Weld spatter lands on the rod of a spot-welding actuator and would cut its soft wiper. A scraper ahead of the wiper has to knock it off.

- Rod: nickel-plated hexagon, 34.9 mm across flats, corners rounded to 38.08 mm diameter. It slides 152.4 mm at up to 400 mm/s and does not turn.
- Datum: the rear face of the plate that retains the scraper. The plate is 3 mm thick, with a hexagonal opening 42.5 mm across flats, corner radius 6.25 mm, in line with the rod's flats.
- Behind the datum: a 50 mm bore, 2 mm deep to the wiper's front.
- The scraper may stand up to 10 mm ahead of the datum.
- The rod can wander sideways by its bearing's play; the scraper must follow it without jamming.

Quantity: 600 a year.

Brass is softer than the nickel, so the scraper wears before the rod does, and C360 cuts cleanly. The blank is turned, the hexagon milled and the opening broached to the rod's section with 0.1 mm play a side.

A flange 49.5 mm across and 1.8 mm thick lies in the space between wiper and plate. It has 0.25 mm to spare all round in its bore, and so has the 42 mm hexagon in the plate. Both gaps exceed the play on the rod, so sideways nothing but the rod need centre the scraper.

Endways the flange has 0.2 mm of play, as the space is 2 mm deep. A 2 mm flange would have none: if it or the wiper came out slightly thick, the flange would be pinched against the plate and drag on the rod instead of following it.

The nose is 7.5 mm long and stands at least 4.3 mm clear of the plate, so scraped spatter drops outside. A 3 mm bevel thins its end to about 0.45 mm at the flats. That edge gets under a bead, where a blunt 3.45 mm wall would ride up on it.

The model, in FreeCAD:

```python
"""Hex scraper."""

import math

import FreeCAD as App
import Part
from FreeCAD import Vector

ROD_D = 38.08
ROD_AF = 34.9
WIPER_D = 50
SCRAPER_FLANGE_T = 1.8  # the space between wiper and plate is 2 deep: the rest is end play
SCRAPER_PLAY = 0.2
HEX_SCRAPER_AF, HEX_SCRAPER_R, HEX_SCRAPER_L = 42, 6, 7.5
SCRAPER_BEVEL = 3  # thins the nose to a lip


def hexagon(z, across, length, radius=0):
    corner_r = across / 2 / math.cos(math.radians(30))
    angles = [math.radians(30 + 60 * i) for i in range(6)]
    points = [Vector(corner_r * math.cos(a), corner_r * math.sin(a), z) for a in angles]
    outline = Part.makePolygon(points + points[:1])
    prism = Part.Face(outline).extrude(Vector(0, 0, length))
    if radius:
        corners = [e for e in prism.Edges if abs(e.CenterOfMass.z - (z + length / 2)) < 0.01]
        prism = prism.makeFillet(radius, corners)
    return prism


def hex_rod(z, length, play=0):
    """The hexagon rod: its corners are left round."""
    rod = Part.makeCylinder((ROD_D + play) / 2, length, Vector(0, 0, z))
    return rod.common(hexagon(z, ROD_AF + play, length))


SCRAPER_FLANGE_D = WIPER_D - 0.5  # it centres itself on the rod

scraper = hexagon(0, HEX_SCRAPER_AF, HEX_SCRAPER_L, HEX_SCRAPER_R)
front_edges = [e for e in scraper.Edges if e.CenterOfMass.z > HEX_SCRAPER_L - 0.01]
scraper = scraper.makeChamfer(SCRAPER_BEVEL, front_edges)
flange = Part.makeCylinder(SCRAPER_FLANGE_D / 2, SCRAPER_FLANGE_T, Vector(0, 0, -SCRAPER_FLANGE_T))
scraper = scraper.fuse(flange).removeSplitter()
scraper = scraper.cut(hex_rod(-SCRAPER_FLANGE_T, SCRAPER_FLANGE_T + HEX_SCRAPER_L, SCRAPER_PLAY))

result = scraper
Part.show(result)
```
